An air cylinder's rod must drive two needles that lie beneath the cylinder, and this part joins them. Take the centre of the rod's end as datum, x outward, z up. The rod is 6 mm with upright flats 5 mm apart and an M3 thread 6 mm deep; it must not turn while being fastened. The cylinder is 25 mm square, and its front face lies 3.5 to 13.5 mm behind the datum over the stroke. Its two fixing screws, at y −7.75, z −7.75 and at y +7.75, z +7.75, must stay reachable with a 2.5 mm key.

The needles are 2 mm across, at z −19, y −6.5 and +9.5, with their butts at x −15.7, and must be changeable from below. A bearing pad 15.94 × 19.8 × 3 mm with 3 mm corners, centred at x −17, runs on the cylinder's underside; two keys on it hang in the slot there, keep this part from turning and take its tilt as the needles pierce, and a notch 3 mm wide in its outer end lets grease in; its M3 screw is at x −19. An M5 stop screw meets the front face at z −7. Pull is 51 N, push 68 N. Stay above z −24 and within 34 mm behind the datum. 400 a year.

I mill the part in one piece from 6061-T6 and anodise it, because the rod, pad and needle positions all have to agree.

A 5 mm end plate carries the rod, with a slot 5.2 mm wide and 1 mm deep for its flats and a sunk seat for the screw head. Its gabled top leaves the upper cylinder screw open, and a key reaches the lower one through one of two 6 mm holes. With the M5 thread these holes leave 8 mm of the 25 mm width, where the push gives 68 × 7.75 / 33 = 16 MPa.

The needle holder is 24 mm long and 10 mm high. Its 2.05 mm sockets are 12.8 mm deep, so the butts push on solid floors, and M3 set screws clamp from below. Between holder and plate the arm is only 1.5 mm thick, stiffened by a keel 6 mm wide. The pad's pocket is 16 mm wide and holds it by its sides; the arm clears the cylinder by 0.5 mm.

The model, in FreeCAD:

```python
"""Slide."""

import math
import FreeCAD as App
import Part
from FreeCAD import Vector

EDGE = 0.3  # broken edges and lead-ins
M3, M5 = 3, 5
PITCH = {M3: 0.5, M5: 0.8}
TAP_DRILL = {d: round(d - p, 1) for d, p in PITCH.items()}
M3_CLEAR, DRILL_POINT = 3.4, 118
CYL_SIDE = 25
CYL_HOLES = 15.5  # square of the fixing holes
NEEDLE_DROP = 19
NEEDLE_Y = (-6.5, 9.5)
SLIDE_W, PLATE_T = 25, 5
PILOT_W, PILOT, PILOT_DROP = 5.2, 1, 1.2  # a slot takes the rod's flats and keeps it from turning; the rod finds its own height in it
PLATE_OUT = PLATE_T - PILOT
PLATE_TOP, GABLE_R, GABLE_SLOPE = 4, 5, 40
ARM_TOP, ARM_T, ROOT_R = -13, 1.5, 1.5
ARM_EDGE, ARM_EDGE_END = 0.5, -3.5  # chamfers along the arm; they run out before the plate
HOLDER_LENGTH, HOLDER_OUT, HOLDER_BOTTOM = 24, -4.5, -23
HOLDER_IN = HOLDER_OUT - HOLDER_LENGTH
KEEL_R = 10
KEEL_W, KEEL_ROOT_R = 6, 2.5
ACCESS_D = 6  # a key reaches the cylinder's lower screw through here
HEAD_SINK_D, HEAD_SINK = 6.2, 2  # for the rod screw
SOCKET_D, SOCKET_DEPTH = 2.05, 12.8  # the needle's butt bears on the floor when it pierces
CLAMP_X, CLAMP_TAPPED, CLAMP_DRILLED = HOLDER_IN + SOCKET_DEPTH / 2, 4, 5  # needle set screws, from below
STOP_DROP = 7  # M5 stop screw under the rod's axis; 8 mm2 of its tip bear on the cylinder's face, with 50 MPa as it lands
PAD_W, PAD_R, PAD_OUT = 16, 3, -7
PAD_LENGTH, PAD_T, PAD_PLAY = 20, 3, 0.01  # between the pad's face and the cylinder
PAD_X, PAD_FLOOR = PAD_OUT - PAD_LENGTH / 2, -CYL_SIDE / 2 - PAD_PLAY - PAD_T
PAD_SCREW_X = -2
GREASE_W, GREASE_OUT = 3, -3.5  # grease slot, from the arm into the pad
UPRIGHT = App.Rotation()
FLIPPED = App.Rotation(Vector(1, 0, 0), 180)
OUTWARD, INWARD = App.Rotation(Vector(0, 1, 0), 90), App.Rotation(Vector(0, 1, 0), -90)  # lay a part's z along the rod


def plane_xy(z):
    """Drawing plane across z."""
    return App.Placement(Vector(0, 0, z), App.Rotation())


def plane_xz(y):
    """Drawing plane across y, with its axes along x and z."""
    return App.Placement(Vector(0, y, 0), App.Rotation(Vector(1, 0, 0), 90))


def plane_yz(x):
    """Drawing plane across x, with its axes along y and z."""
    return App.Placement(Vector(x, 0, 0), App.Rotation(Vector(1, 1, 1), 120))


def slide_outline():
    """Corners (y, z, radius) of the slide seen along the rod, anticlockwise."""
    half, slope = SLIDE_W / 2, math.radians(GABLE_SLOPE)
    peak = PLATE_TOP - GABLE_R + GABLE_R / math.cos(slope)
    eaves = peak - half * math.tan(slope)
    return [(-half, HOLDER_BOTTOM, 0), (half, HOLDER_BOTTOM, 0), (half, eaves, GABLE_R), (0, peak, GABLE_R), (-half, eaves, GABLE_R)]


def rounded(plane, corners):
    """A face on a plane through corners (a, b, radius)."""
    points = [plane.multVec(Vector(a, b, 0)) for a, b, _ in corners]
    count = len(points)
    bends = []
    for i, p in enumerate(points):
        radius = corners[i][2]
        if not radius:
            bends.append((p, None, p))
            continue
        back = (points[i - 1] - p).normalize()
        on = (points[(i + 1) % count] - p).normalize()
        half = back.getAngle(on) / 2
        reach = radius / math.tan(half)
        middle = p + (back + on).normalize() * (radius / math.sin(half) - radius)
        bends.append((p + back * reach, middle, p + on * reach))
    edges = []
    for i, (start, middle, end) in enumerate(bends):
        if middle is not None:
            edges.append(Part.Arc(start, middle, end).toShape())
        edges.append(Part.LineSegment(end, bends[(i + 1) % count][0]).toShape())
    return Part.Face(Part.Wire(edges))


def slot(plane, a, b, width):
    """A slot's wire on a plane, around the centres a and b of its ends."""
    a, b = Vector(a[0], a[1], 0), Vector(b[0], b[1], 0)
    along = (b - a).normalize() * (width / 2)
    side = Vector(-along.y, along.x, 0)
    p1, p2, p3, p4, p5, p6 = [plane.multVec(p) for p in (a - side, b - side, b + along, b + side, a + side, a - along)]
    return Part.Wire([
        Part.LineSegment(p1, p2).toShape(),
        Part.Arc(p2, p3, p4).toShape(),
        Part.LineSegment(p4, p5).toShape(),
        Part.Arc(p5, p6, p1).toShape(),
    ])


def turned(*profile):
    """A solid of revolution about z through (diameter, z) points."""
    points = [Vector(d / 2, 0, z) for d, z in profile]
    face = Part.Face(Part.makePolygon(points + points[:1]))
    return face.revolve(Vector(0, 0, 0), Vector(0, 0, 1), 360)


def point(d):
    """Height of a drill's point."""
    return d / 2 / math.tan(math.radians(DRILL_POINT / 2))


def tapped(d, depth, core_depth):
    """The room of a blind tapped hole under z = 0, with its lead-in and drill point."""
    core = TAP_DRILL[d]
    return turned((0, 0), (d + 2 * EDGE, 0), (d, -EDGE), (d, -depth), (core, -depth), (core, -core_depth), (0, -core_depth - point(core)))


def drilled(d, depth):
    """The room of a flat-bottomed hole under z = 0, with its lead-in."""
    return turned((0, 0), (d + 2 * EDGE, 0), (d, -EDGE), (d, -depth), (0, -depth))


def placed(shape, x, y, z, rotation):
    """The shape, turned and then moved to (x, y, z)."""
    return shape.transformed(App.Placement(Vector(x, y, z), rotation).toMatrix())


under = ARM_TOP - ARM_T
slide = rounded(plane_yz(HOLDER_IN), slide_outline()).extrude(Vector(PLATE_OUT - HOLDER_IN, 0, 0))
keel_edge = [
    e for e in slide.Edges
    if abs(e.CenterOfMass.x - PLATE_OUT) < 1e-4 and abs(e.CenterOfMass.z - HOLDER_BOTTOM) < 1e-4
]
slide = slide.makeFillet(KEEL_R, keel_edge)

# room for the cylinder
room = rounded(plane_xz(-SLIDE_W), [(HOLDER_IN, ARM_TOP, 0), (-PILOT, ARM_TOP, ROOT_R), (-PILOT, PLATE_TOP + 1, 0), (HOLDER_IN, PLATE_TOP + 1, 0)])
slide = slide.cut(room.extrude(Vector(0, 2 * SLIDE_W, 0)))

# cut away on both sides of the keel
for way in (-1, 1):
    near, far = way * KEEL_W / 2, way * (KEEL_W / 2 + SLIDE_W)
    beside = rounded(plane_yz(HOLDER_OUT), [(near, under, KEEL_ROOT_R), (near, under - SLIDE_W, 0), (far, under - SLIDE_W, 0), (far, under, 0)])
    slide = slide.cut(beside.extrude(Vector(SLIDE_W, 0, 0)))

# pad pocket
pad_in = PAD_OUT - PAD_LENGTH
pocket = rounded(plane_xy(PAD_FLOOR), [(pad_in, -PAD_W / 2, PAD_R), (PAD_OUT, -PAD_W / 2, PAD_R), (PAD_OUT, PAD_W / 2, PAD_R), (pad_in, PAD_W / 2, PAD_R)])
slide = slide.cut(pocket.extrude(Vector(0, 0, PAD_T)))
rim = [
    e for e in slide.Edges
    if abs(e.CenterOfMass.z - ARM_TOP) < 1e-4
    and abs(e.CenterOfMass.x - PAD_X) < PAD_LENGTH / 2 + 0.1
    and abs(e.CenterOfMass.y) < PAD_W / 2 + 0.1
]
slide = slide.makeChamfer(EDGE, rim)

# chamfers along the arm
for side in (-SLIDE_W / 2 - ARM_EDGE, SLIDE_W / 2 + ARM_EDGE):
    ends = (HOLDER_IN - 4 * ARM_EDGE, side), (ARM_EDGE_END, side)
    top = slot(plane_xy(ARM_TOP), *ends, 4 * ARM_EDGE)
    bottom = slot(plane_xy(ARM_TOP - 1.5 * ARM_EDGE), *ends, ARM_EDGE)
    slide = slide.cut(Part.makeLoft([top, bottom], True, True))

# grease slot
grease = slot(plane_xy(PAD_FLOOR), (PAD_OUT - GREASE_W, 0), (GREASE_OUT - GREASE_W / 2, 0), GREASE_W)
slide = slide.cut(Part.Face(grease).extrude(Vector(0, 0, PAD_T)))

# rod screw
rod_screw = turned((0, 0), (HEAD_SINK_D, 0), (HEAD_SINK_D, -HEAD_SINK), (M3_CLEAR, -HEAD_SINK), (M3_CLEAR, -PLATE_T), (0, -PLATE_T))
slide = slide.cut(placed(rod_screw, PLATE_OUT, 0, 0, OUTWARD))

# slot for the rod's flats, and its lead-in
ends = (0, PLATE_TOP + PILOT_W), (0, -PILOT_DROP)
flats = slot(plane_yz(-PILOT), *ends, PILOT_W)
slide = slide.cut(Part.Face(flats).extrude(Vector(PILOT, 0, 0)))
wide = slot(plane_yz(-PILOT), *ends, PILOT_W + 2 * EDGE)
narrow = slot(plane_yz(-PILOT + EDGE), *ends, PILOT_W)
slide = slide.cut(Part.makeLoft([wide, narrow], True, True))

holes = [placed(drilled(M5, PLATE_T), PLATE_OUT, 0, -STOP_DROP, OUTWARD)]  # stop screw
for way in (-1, 1):
    holes.append(placed(drilled(ACCESS_D, PLATE_T), PLATE_OUT, way * CYL_HOLES / 2, -CYL_HOLES / 2, OUTWARD))
for y in NEEDLE_Y:  # needle sockets
    holes.append(placed(drilled(SOCKET_D, SOCKET_DEPTH), HOLDER_IN, y, -NEEDLE_DROP, INWARD))
for y in NEEDLE_Y:  # needle screws
    holes.append(placed(tapped(M3, CLAMP_TAPPED, CLAMP_DRILLED), CLAMP_X, y, HOLDER_BOTTOM, FLIPPED))
holes.append(placed(drilled(M3, PAD_FLOOR - HOLDER_BOTTOM), PAD_X + PAD_SCREW_X, 0, PAD_FLOOR, UPRIGHT))
for hole in holes:
    slide = slide.cut(hole)

result = slide.removeSplitter()
Part.show(result)
```
